- See-through face screen of a toy robot; two lamps behind it light the eyes.
- Datum: middle of the ear line on the head's seam plane. Places are (side, up) in mm, depths forward.
- Head: a bed 1.6 mm under a spheroidal skin (half width 61, radius 43.7 about the ear line). Its outline runs through (0, 15.1), (22, 15.6), (26.7, 23.6), (39.2, 17.6), (41, -6.9), (21, -13.2) and (0, -15.2), the same on both sides. A ledge 1.3 mm wide runs round the bed.
- Reflector plate behind the ledge, to be held by this part: two 4.7 mm sleeves at (0, 11.1) and (0, -11.4), on whose rear ends 2.3 x 6 screws seat their 7 mm washer heads at depth 33.2. Four 2.3 mm holes at (±30.5, 17.9) and (±38, -4.9).
- No fastener may show from the front.
- It must survive a 0.8 m fall onto the face.
- Yearly need: 200,000.

A fall on the face rules out brittle clear plastics such as polystyrene, so I choose clear blue polycarbonate, injection moulded.

The screen is 1.65 mm thick. It follows the head's curve and stands 0.1 mm proud of the skin, with 0.05 mm of clearance over the bed.

Two posts behind it enter the reflector's sleeves and take the screws from inside. They are 4.5 mm across at the tip and end at depth 33.5, which is 0.3 mm short of the screw heads' seat. Tightening therefore clamps the head's ledge between screen and reflector instead of stopping on the posts.

The screen and its posts are clear, so unprinted they would show both screws from the front, which the brief forbids. I therefore have an opaque blue spot 10 mm across pad-printed on the front over each post, cut off at the screen's edge. It covers the 7 mm washer head behind it, and the eyes stay clear of it. The ink is one made for toys and for polycarbonate, which the solvents of others can crack.

The pilot holes are about 2 mm for a 2.3 mm screw. Polycarbonate cracks under a tight thread, so this is wider than I would use in ABS.

Four pegs of 1.9 mm stand in the reflector's 2.3 mm holes and keep the two aligned at the corners.

CAD program (CadQuery, mm):

```python
"""Visor. Heights (z) count from the robot's floor, with the ear line at 179.4; forward is -y."""

import math
import cadquery as cq

WALL = 1.6
DRAFT = 0.6
PILOT_BOSS_D = 4.6
HEAD_Z = 179.4
HEAD_A = 61
HEAD_R = 43.7
VISOR_SCREWS = [(0, 190.5), (0, 168)]  # an opaque spot 10 across, printed on the front, hides each
VISOR_PEGS = [(s * x, z) for x, z in ((30.5, 197.3), (38, 174.5)) for s in (1, -1)]
VISOR_POST_W, VISOR_PEG_D = 33.2, 2
VISOR_PILOT_D = 2  # polycarbonate takes a wider pilot than ABS
EAR_RIM = 58.2


def lean(length):
    """What the draft takes off a face of that length."""
    return abs(length) * math.tan(math.radians(DRAFT))


def funnel(at, w0, w1, d0, d1):
    x, z = at
    return cq.Workplane(obj=cq.Solid.makeCone(d0 / 2, d1 / 2, w1 - w0, cq.Vector(x, -w0, z), cq.Vector(0, -1, 0)))


def post(at, w0, w1, d, way=1):
    """A round post of diameter d at depth w0, drawn to w1; way 1 widens it by the draft, -1 narrows it."""
    return funnel(at, w0, w1, d, d + 2 * way * lean(w1 - w0))


def pilot_hole(at, mouth, deep, d):
    """The cored hole in which a tapping screw cuts its thread, with a lead-in."""
    return post(at, mouth, mouth + deep, d + 0.05, -1).union(funnel(at, mouth, mouth + 0.5, d + 0.8, d - 0.2))


def head_form(wall=0.0):
    """The head, that far under its skin."""
    a, r, end = HEAD_A - wall, HEAD_R - wall, EAR_RIM - 0.4 - wall / 2
    angle = math.degrees(math.acos(end / a))
    return (
        cq.Workplane("XY", origin=(0, 0, HEAD_Z))
        .moveTo(end, 0)
        .lineTo(end, r * math.sin(math.radians(angle)))
        .ellipseArc(a, r, angle, 180 - angle)
        .lineTo(-end, 0)
        .close()
        .revolve(360, (0, 0, 0), (1, 0, 0))
    )


visor = (
    cq.Workplane("XZ")
    .workplane(offset=20)
    .moveTo(22, 195)
    .lineTo(26.7, 203)
    .lineTo(39.2, 197)
    .lineTo(41, 172.5)
    .threePointArc((0, 164.2), (-41, 172.5))
    .lineTo(-39.2, 197)
    .lineTo(-26.7, 203)
    .lineTo(-22, 195)
    .close()
    .extrude(30)
    .intersect(head_form(-0.1))
    .cut(head_form(WALL - 0.05))
)

tip = VISOR_POST_W + 0.3  # the posts end short of the screws' heads, so that these clamp the ledge
fittings = [post(at, tip, 45, PILOT_BOSS_D - 0.1).cut(pilot_hole(at, tip, 10, VISOR_PILOT_D)) for at in VISOR_SCREWS]
fittings += [post(at, 26.5, 45, VISOR_PEG_D - 0.1) for at in VISOR_PEGS]

# Bosses and pegs, cut off where they leave the middle of the wall
middle = head_form(WALL / 2)
for fitting in fittings:
    visor = visor.union(fitting.intersect(middle))

result = visor
```
